- Carries the moving end of a cable chain on a robot's lift carriage, and holds the cable bundle just above the chain.
- Datum: lift axis; z 0 on the carriage's underside.
- Carriage: a window right through it, x -30 to 34, y -22 to 40. Beside the window, two M3 threads in the underside at x 43, y 15 and 25.
- Chain end: its back lies at x 28 and faces +x; M3 screws at y 15.5 and 24.5, z 15. From there the chain hangs down and turns toward +x, on a radius of 48 about x 65, z -7.
- Cable tie mount, 14 mm tall, on the same plane at y 20, z 35; one M3 screw.
- Chain and bracket go in together from below.
- Load: about 0.3 kg of chain and cable (estimate) with the lift at half a g, 0.3 x 14.7 = 4.4 N.
- Clean room. 400 a year.

The chain needs an upright face inside the window, while the threads are under the carriage. An angle joins the two: a wall from x 28 to 31 that rises to z 46, and a foot that runs out under the carriage to x 49. It goes in from below with the chain already on it.

The wall stands 3 mm off the window's edge, because the bend's inside radius of 3 mm takes up that corner.

The sheet is 3 mm thick for the sake of its threads: M3 gets six turns in it, so chain and tie mount need no nuts that nobody could reach. Strength is ample. At the foot's screw holes, 26 mm from the middle of the chain, 4.4 x 26 / (15.2 x 3² / 6) = 5 MPa.

The bracket is 304 stainless, laser-cut and bent, then drilled and tapped in a jig. It is passivated and has no paint that moving cables could rub off.

CAD program (build123d, mm):

```python
"""Cable bracket. Stands in the carriage's window and takes the chain's moving end; z = 0 lies under the carriage."""

import math
from collections import namedtuple
from build123d import *

UP, DOWN, FRONT, BACK, LEFT, RIGHT = (0, 0, 1), (0, 0, -1), (0, -1, 0), (0, 1, 0), (-1, 0, 0), (1, 0, 0)
CUT = Mode.SUBTRACT
CLEAR = {2: 2.4, 2.5: 2.9, 3: 3.4, 4: 4.5, 5: 5.5, 6: 6.6, 8: 9, 10: 11}


def grid(us, vs):
    return [(u, v) for u in us for v in vs]


def shifted(points, by):
    return [(u + by[0], v + by[1]) for u, v in points]


def about(middle, size):
    return (middle - size / 2, middle + size / 2)


HEAD_X = 131
LAND_Y = -55
BAY_X = (61, 120)
FLOOR_Z = (14, 28)
FIN_X = 124
HOSE_TIE_AT = (-205, 265)
BAY_TIES = grid([-112], [130, 235])
PANEL_X = BAY_X[0] + 2
SUPPLY_HOSE = 4
Belt = namedtuple("Belt", "pitch length width small large screw count", defaults=[1])
SHOULDER_BELT = Belt(5, 350, 9, 20, 36, 4)
ELBOW_BELT = Belt(5, 425, 9, 20, 30, 4)
WRIST_BELT = Belt(3, 270, 6, 24, 36, 3)


def centres(belt):
    free = belt.length - (belt.small + belt.large) * belt.pitch / 2
    step = (belt.large - belt.small) * belt.pitch / math.pi
    return round((free + math.sqrt(free**2 - 2 * step**2)) / 4, 1)


CARRIAGE_Z = (99, 139)
SENSOR_X = -(HEAD_X + BAY_X[1]) / 2
LINK = 440
UPPER_Z = 796
UPPER_FLOOR = 9
SHOULDER_PLATE_Z, ELBOW_PLATE_Z, WRIST_PLATE_Z = (730, 734), (746, 749), (818, 821)
SHOULDER_MOTOR_Y, ELBOW_MOTOR_Y, WRIST_MOTOR_Y = -centres(SHOULDER_BELT), centres(ELBOW_BELT) - LINK, -centres(WRIST_BELT)
Slots = namedtuple("Slots", "x y screw depth")  # of a motor plate, from the motor's axis
SHOULDER_SLOTS = Slots(50, 14, 4, 9)
Cup = namedtuple("Cup", "d hub under floor h wall corner outlet")
ELBOW_CUP = Cup(100, 52, 4, 6, 42, 4, 4, (-45, -25))
DRUM_Z = UPPER_Z + UPPER_FLOOR + ELBOW_CUP.floor + 1
POST_X = (16, 25)
POST_TOP = 32
HAND_Z = 852
HAND_FLOOR = 6
POST_H = 2
HAND_TIE_AT = (-30, -44)
FLOOR = HAND_Z + HAND_FLOOR
CHAIN_R = 48
CHAIN_HOLE = 22
CHAIN_Y, CHAIN_Z, CHAIN_BEND_LINKS, CHAIN_LEG_LINKS = 20, 92, 6, 10
CHAIN_PITCH = 2 * CHAIN_R * math.sin(math.pi / 2 / CHAIN_BEND_LINKS)
CHAIN_TOP = CHAIN_Z + CHAIN_LEG_LINKS * CHAIN_PITCH
CHAIN_HOLES = about(0, 9)
FIXED_END_SCREWS, MOVING_END_SCREWS = (shifted(grid(CHAIN_HOLES, [CHAIN_HOLE]), (CHAIN_Y, z)) for z in (CHAIN_TOP, CHAIN_Z))
HANGER_X = FIN_X - 2 * CHAIN_R
HANGER_T = 3
HANGER_H = 46
TIE_BOSS = 5
HANGER_SCREWS = grid([43], about(CHAIN_Y, 10))
TRUNK_D, ELBOW_BUNDLE, WRIST_BUNDLE = 14, 8.5, 4.5  # the bundles that cross shoulder, elbow and wrist, in their braid
LAND_TIES = {f"land {k}": z for k, z in enumerate((55, 150, 290, 430, 570), 1)}
Tie = namedtuple("Tie", "host body seat out along bundle")
TIES = {
    "hose": Tie("Column", "frame", (PANEL_X, *HOSE_TIE_AT), RIGHT, UP, SUPPLY_HOSE),
    "bay high": Tie("Column", "frame", (PANEL_X, *BAY_TIES[1]), RIGHT, DOWN, 3),
    "bay low": Tie("Column", "frame", (PANEL_X, *BAY_TIES[0]), RIGHT, DOWN, 3),
    "fin back": Tie("Column", "frame", (FIN_X, CHAIN_Y, 430), LEFT, DOWN, TRUNK_D),
    "loop fixed": Tie("Column", "frame", (FIN_X, CHAIN_Y, 382), LEFT, DOWN, TRUNK_D),
    "floor port": Tie("Column", "frame", (114, -40, FLOOR_Z[1]), UP, BACK, 3),
    "floor right": Tie("Column", "frame", (70, -10, FLOOR_Z[1]), UP, LEFT, 3),
    "floor middle": Tie("Column", "frame", (10, -30, FLOOR_Z[1]), UP, LEFT, 3),
    "floor left": Tie("Column", "frame", (-104, -12, FLOOR_Z[1]), UP, LEFT, 3),
    **{place: Tie("Column", "frame", (SENSOR_X, LAND_Y, z), BACK, UP, 3) for place, z in LAND_TIES.items()},
    "loop moving": Tie("Cable bracket", "carriage", (HANGER_X, CHAIN_Y, 134), LEFT, DOWN, TRUNK_D),
    "shoulder": Tie("Shoulder motor plate", "lower link", (SHOULDER_SLOTS.x, SHOULDER_MOTOR_Y, SHOULDER_PLATE_Z[1]), UP, FRONT, TRUNK_D),
    "elbow motor": Tie("Elbow motor plate", "lower link", (29, ELBOW_MOTOR_Y, ELBOW_PLATE_Z[0]), DOWN, FRONT, 7.5),
    "elbow": Tie("Elbow motor plate", "lower link", (40, ELBOW_MOTOR_Y, ELBOW_PLATE_Z[0]), DOWN, FRONT, ELBOW_BUNDLE),
    "drum": Tie("Elbow hollow shaft", "lower link", (POST_X[1], -LINK, DRUM_Z + POST_TOP - 6), RIGHT, FRONT, ELBOW_BUNDLE),
    "cup": Tie("Upper link", "upper link", (-36, -372, UPPER_Z + UPPER_FLOOR + TIE_BOSS), UP, BACK, ELBOW_BUNDLE),
    "upper link": Tie("Upper link", "upper link", (0, -270, UPPER_Z + UPPER_FLOOR + TIE_BOSS), UP, BACK, ELBOW_BUNDLE),
    "wrist motor": Tie("Upper link", "upper link", (24, -180, UPPER_Z + UPPER_FLOOR + TIE_BOSS), UP, BACK, WRIST_BUNDLE),
    "wrist": Tie("Wrist motor plate", "upper link", (22, WRIST_MOTOR_Y, WRIST_PLATE_Z[0]), DOWN, BACK, WRIST_BUNDLE),
    "hand tie": Tie("Hand case", "hand", (*HAND_TIE_AT, FLOOR + POST_H), UP, FRONT, WRIST_BUNDLE),
}


def outline(corners):
    """A polygon through (u, v) or (u, v, radius)."""
    with BuildSketch() as sketch:
        with BuildLine():
            Polyline(*[c[:2] for c in corners], close=True)
        make_face()
        for u, v, radius in (c for c in corners if len(c) == 3 and c[2]):
            fillet(sketch.vertices().sort_by_distance((u, v, 0))[0], radius)
    return sketch.sketch if sketch.face().normal_at().Z > 0 else Sketch([-sketch.face()])


def folded(line, thickness):
    """The section of a sheet along its middle line, bent at an inside radius of one thickness."""
    points = [Vector(*p) for p in line]
    runs = [(b - a).normalized() for a, b in zip(points, points[1:])]
    faces = {1: [], -1: []}
    for point, before, after in zip(points, runs[:1] + runs, runs + runs[-1:]):
        mitre = Vector(-before.Y - after.Y, before.X + after.X) / (1 + before.dot(after))
        turn = before.cross(after).Z
        for side, face in faces.items():
            corner = point + mitre * (side * thickness / 2)
            face.append((corner.X, corner.Y, 0 if abs(turn) < 1e-6 else thickness * (1 if turn * side > 0 else 2)))
    return outline(faces[1] + faces[-1][::-1])


def on(axis, level, points):
    """Points (u, v) on the plane square to an axis: (y, z) for x, (x, z) for y, (x, y) for z."""
    return [{"x": (level, u, v), "y": (u, level, v), "z": (u, v, level)}[axis] for u, v in points]


def prism(sketch, axis, start, end, mode=Mode.ADD, draft=0):
    """Extrudes a sketch along an axis; with draft it narrows toward the end."""
    plane = {"x": Plane.YZ.offset(start), "y": Plane.XZ.offset(-start), "z": Plane.XY.offset(start)}[axis]
    way = Vector(on(axis, end - start, [(0, 0)])[0]).normalized()
    profile = plane * sketch
    body = extrude(profile, abs(end - start), dir=way, mode=Mode.PRIVATE if draft else mode)
    if draft:
        walls = [face for face in body.faces() if abs(face.normal_at().dot(way)) < 0.5]
        add(body.solid().draft(walls, Plane(plane.origin, z_dir=way), draft), mode=mode)


def drill(points, way, diameter, depth):
    with Locations(*[Plane(point, z_dir=way) for point in points]):
        Cylinder(diameter / 2, depth, align=(Align.CENTER, Align.CENTER, Align.MIN), mode=CUT)


def tie_holes(host, origin, depth, cut=drill):
    """M3 for the tie mounts on a piece whose origin lies at that point of the machine."""
    for tie in (tie for tie in TIES.values() if tie.host == host):
        cut([Vector(tie.seat) - Vector(origin)], -Vector(tie.out), 3, depth)


x = HANGER_X + HANGER_T / 2
with BuildPart() as part:
    prism(folded([(x, HANGER_H), (x, -HANGER_T / 2), (49, -HANGER_T / 2)], HANGER_T), "y", *about(CHAIN_Y, 22))
    drill(on("z", 0, HANGER_SCREWS), DOWN, CLEAR[3], HANGER_T)
    drill(on("x", HANGER_X, shifted(MOVING_END_SCREWS, (0, -CARRIAGE_Z[0]))), RIGHT, 3, HANGER_T)
    tie_holes("Cable bracket", (0, 0, CARRIAGE_Z[0]), HANGER_T)

result = part.part
```
